In the door of a vacuum oven, a heavy glass pane floats on sprung posts. Two crossbars, one above the window and one below, carry the posts.

Datum: the inside of the door's front sheet, on the door's upright centre line.
- Each crossbar carries two posts, 220 mm either side. Their feet are 29 mm across and sit 3 mm behind the sheet.
- Each post's spring pushes toward the front with up to 203 N. The pane weighs 26 kg.
- The load goes on into two upright steel bars, 845 mm apart. They begin 16.5 mm behind the sheet.
- The sheet's upright edges are chamfered: its inner flat ends 414 mm from the centre line and then slopes back at 45°.
- A thin liner rests on the crossbar, 25 mm behind the sheet.
- Room in height from the posts' axes: 52 mm toward the window and 68 mm away from it.
- It sits inside the door, in warm air. 600 a year are needed.

The springs push between the ends of a long bar, so bending decides the section.

I fold a channel from 3 mm S235, 60 mm wide and 25 mm high. Each post stands 202.5 mm from its end, so the moment is 203 × 202.5 = 41,000 N·mm. Over a section modulus of about 950 mm³ that is 43 MPa. A flat strip of the same width and thickness has 90 mm³ and would see 457 MPa, far above yield.

- **Flanges to the rear.** Their edges give the liner its seat at 25 mm. The 54 mm between them takes the posts' feet, with room to weld.
- **Ears.** The web is 824 mm long and stops short of the chamfers. Only the rear 15 mm of each flange runs on, to 845 mm overall. These ears pass behind the slope and meet the upright bars over 8.5 mm, where they are welded.

Laser and brake need no tool of their own for 600 a year, and S235 welds and paints well.

The model, in FreeCAD:

```python
"""Door beam. Leads the pane's weight and the springs' push to the stiles, to which the ears of its flanges are welded.

Drawn lying on its web: z = 0 is the inside of the door's front sheet, and z points to the door's rear. x = 0 is the door's upright centre line, and y = 0 the height of the posts' axes"""

import FreeCAD as App
import Part
from FreeCAD import Vector

BOTH = (-1, 1)
WIDTH = 860
DOOR_T = 1.5
STILE_T = 6
BEAM_W, BEAM_H, BEAM_T, BEAM_L, BEAM_EAR = 60, 25, 3, 824, 15


def block(width, z, radius):
    """A box from z up to the beam's top, with its long lower edges rounded."""
    box = Part.makeBox(BEAM_L, width, BEAM_H - z, Vector(-BEAM_L / 2, -width / 2, z))
    edges = [e for e in box.Edges
             if abs(e.Length - BEAM_L) < 1e-6 and abs(e.CenterOfMass.z - z) < 1e-6]
    return box.makeFillet(radius, edges)


# The folded sheet: the inside radius is its thickness
pan = block(BEAM_W, 0, 2 * BEAM_T).cut(block(BEAM_W - 2 * BEAM_T, BEAM_T, BEAM_T))

# The flanges' upper strips, which end in the ears
ear_l = WIDTH - 2 * (DOOR_T + STILE_T)
ears = [
    Part.makeBox(ear_l, BEAM_T, BEAM_EAR,
                 Vector(-ear_l / 2, s * (BEAM_W - BEAM_T) / 2 - BEAM_T / 2, BEAM_H - BEAM_EAR))
    for s in BOTH
]

result = pan.multiFuse(ears).removeSplitter()
Part.show(result)
```
